Four peristaltic pumps for salt solutions hang between two decks of a cabinet. Design their carrier. Datum: top of the lower deck (z = 0), the cabinet's centreline (x) and the plane of the pump flanges (y = 0, rearward positive).
- The upper deck's underside is at z 360
- Both decks have holes for M5 at x -190 and -297, y 22; screws come from outside the bay
- Pump axes at x -255, z 51, 137, 223 and 309
- Each pump has a flange 64 wide and 84 high, M4 holes 37 above and below its axis, and a motor 42 square that points rearward
- A rubber kerb, 10 high, runs along the lower deck from x -324 to -318
- Free room from x -340 to -105
- It also props the upper deck, with up to 350 N
- Leaks must be expected; 30 a year

Pumps need an upright face, and the decks need feet with threads. A channel gives both: a web of 360 with a flange of 34 turned rearward at each end. It is laser-cut and bent from 2 mm stainless, which stands salty leaks without paint.

It spans x -322 to -165, so each deck screw has at least 19 of flange beside it, even at the notch. Screws are driven from the far side of the decks, where no hand can hold a nut, so the flanges are drilled 6.4 for M5 clinch nuts. The pump holes are 5.4 for M4 clinch nuts.

Each motor passes through a window of 44 square, 1 clear all round. Beside a window 113 x 2 mm of web remains. The upper deck bears where the bend ends, 3 behind the middle of the web, so 350 N gives about 1.5 + 14 = 15.5 MPa.

A notch in the lower outer corner, 6 wide and 13 high, bridges the kerb with 3 to spare above it.

CAD program (build123d, mm):

```python
"""Stock panel."""

import math
from build123d import *

UP = (0, 0, 1)
DOWN = (0, 0, -1)
RIGHT = (1, 0, 0)
REAR = (0, 1, 0)
CUT = Mode.SUBTRACT


def grid(dx, dy, about=(0, 0)):
    return [(about[0] + i * dx, about[1] + k * dy) for i in ((-1, 1) if dx else (0,)) for k in ((-1, 1) if dy else (0,))]


def on_z(points, z):
    return [(x, y, z) for x, y in points]


def on_y(points, y):
    return [(x, y, z) for x, z in points]


CLINCH_HOLE = {3: 4.2, 4: 5.4, 5: 6.4}
MIDDLE_Z = 985
UPPER_Z = 1350
DECK = 5
KERB_X = 324
KERB_WIDTH = 6
KERB_HIGH = 10
BAY_HIGH, PANEL_SHEET = UPPER_Z - DECK - MIDDLE_Z, 2
PUMP_PANEL_X, PUMP_PANEL_Y, PUMP_PANEL_SCREWS = (165, 322), 130, [(190, 152), (297, 152)]
PUMP_SCREWS = grid(37, 0)
STOCK_PANEL_X, STOCK_PANEL_SCREWS = (-PUMP_PANEL_X[1], -PUMP_PANEL_X[0]), [(-x, y) for x, y in PUMP_PANEL_SCREWS]
SINGLE_PUMPS, SINGLE_SCREWS = [(-255, 1036 + 86 * k) for k in range(4)], [(v, u) for u, v in PUMP_SCREWS]  # one for each stock liquid


def seat(at, way, turn=0):
    """A place whose z points the given way; its x points right if that way is upright, else up."""
    return Location(Plane(at, x_dir=UP if abs(way[2]) < 0.5 else RIGHT, z_dir=way)) * Rot(0, 0, turn)


def span(size, middle=0):
    return (middle - size / 2, middle + size / 2)


def corners(points):
    """The edges (start, middle of an arc or None, end) of a closed outline. A third value rounds that corner or, if negative, chamfers it."""
    ends = []
    for before, here, after in zip(points[-1:] + points[:-1], points, points[1:] + points[:1]):
        p, size = Vector(here[:2]), here[2] if len(here) > 2 else 0
        a, b = (Vector(before[:2]) - p).normalized(), (Vector(after[:2]) - p).normalized()
        half = math.radians(a.get_angle(b)) / 2
        back = size / math.tan(half) if size > 0 else -size
        ends.append((p + a * back, p + (a + b).normalized() * (size / math.sin(half) - size) if size > 0 else None, p + b * back))
    edges = [edge for corner, following in zip(ends, ends[1:] + ends[:1]) for edge in (corner, (corner[2], None, following[0]))]
    return [edge for edge in edges if (edge[0] - edge[2]).length > 1e-4]


def outline(points, plane=Plane.XY):
    return plane * Face(Wire([Edge.make_line(a, b) if m is None else Edge.make_three_point_arc(a, m, b) for a, m, b in corners(points)]))


def bent(points, thick, plane=Plane.XY):
    """The section of a bent sheet along its middle line; a third value is the inside radius of that bend, else one thickness."""
    sides = [], []
    for k, point in enumerate(points):
        p = Vector(point[:2])
        ways = [(Vector(b[:2]) - Vector(a[:2])).normalized() for a, b in zip(points[max(k - 1, 0) : k + 1], points[max(k - 1, 0) + 1 : k + 2])]
        across = (ways[0] + ways[-1]).cross(Vector(DOWN)) * (thick / 2 / (1 + ways[0].dot(ways[-1])))
        turn, radius = ways[0].cross(ways[-1]).Z, point[2] if len(point) > 2 else thick
        for side, hand in zip(sides, (1, -1)):
            q = p + across * hand
            side.append((q.X, q.Y, (radius + thick * (turn * hand < 0)) * (len(ways) > 1)))
    return outline(sides[0] + sides[1][::-1], plane)


def block(xs, ys, zs, mode=Mode.ADD, r=0, along="z"):
    """A box between two values on each axis, with the edges along one axis rounded."""
    (x0, x1), (y0, y1), (z0, z1) = sorted(xs), sorted(ys), sorted(zs)
    plane, (u0, u1), (v0, v1), way, length = {
        "z": (Plane.XY.offset(z0), (x0, x1), (y0, y1), UP, z1 - z0),
        "y": (Plane.XZ.offset(-y0), (x0, x1), (z0, z1), REAR, y1 - y0),
        "x": (Plane.YZ.offset(x0), (y0, y1), (z0, z1), RIGHT, x1 - x0),
    }[along]
    extrude(outline([(u0, v0, r), (u1, v0, r), (u1, v1, r), (u0, v1, r)], plane), length, dir=way, mode=mode)


def rods(d, points, way, length, mode=Mode.ADD):
    with Locations(*[seat(p, way) for p in points]):
        Cylinder(d / 2, length, align=(Align.CENTER, Align.CENTER, Align.MIN), mode=mode)


def holes(d, points, way, depth):
    rods(d, points, way, depth, CUT)


def moved(points, by):
    return [(x + by[0], y + by[1]) for x, y in points]


def bay_channel(xs, flange, screws):
    """A web behind y = 0 from deck to deck, with flanges to the rear for clinch nuts."""
    m = PANEL_SHEET / 2
    extrude(bent([(flange, m), (m, m), (m, BAY_HIGH - m), (flange, BAY_HIGH - m)], PANEL_SHEET, Plane.YZ.offset(xs[0])), xs[1] - xs[0], dir=RIGHT)
    holes(CLINCH_HOLE[5], on_z(screws, 0), UP, BAY_HIGH)


STOCK_MOUNTS = [point for pump in SINGLE_PUMPS for point in moved(SINGLE_SCREWS, pump)]


def in_bay(points):
    return on_y(moved(points, (0, -MIDDLE_Z)), 0)


def pump_wall(xs, screws, windows, mounts):
    bay_channel(xs, 34, moved(screws, (0, -PUMP_PANEL_Y)))
    outer = max(xs, key=abs)
    block((outer, math.copysign(KERB_X - KERB_WIDTH - 2, outer)), (0, 34), (0, KERB_HIGH + 3), CUT)  # bridges the kerb
    for (x, z), size in windows:
        block(span(size[0], x), (0, PANEL_SHEET), span(size[1], z - MIDDLE_Z), CUT, r=1, along="y")
    holes(CLINCH_HOLE[4], in_bay(mounts), REAR, PANEL_SHEET)


with BuildPart() as p:
    pump_wall(STOCK_PANEL_X, STOCK_PANEL_SCREWS, [(pump, (44, 44)) for pump in SINGLE_PUMPS], STOCK_MOUNTS)

result = p.part
```
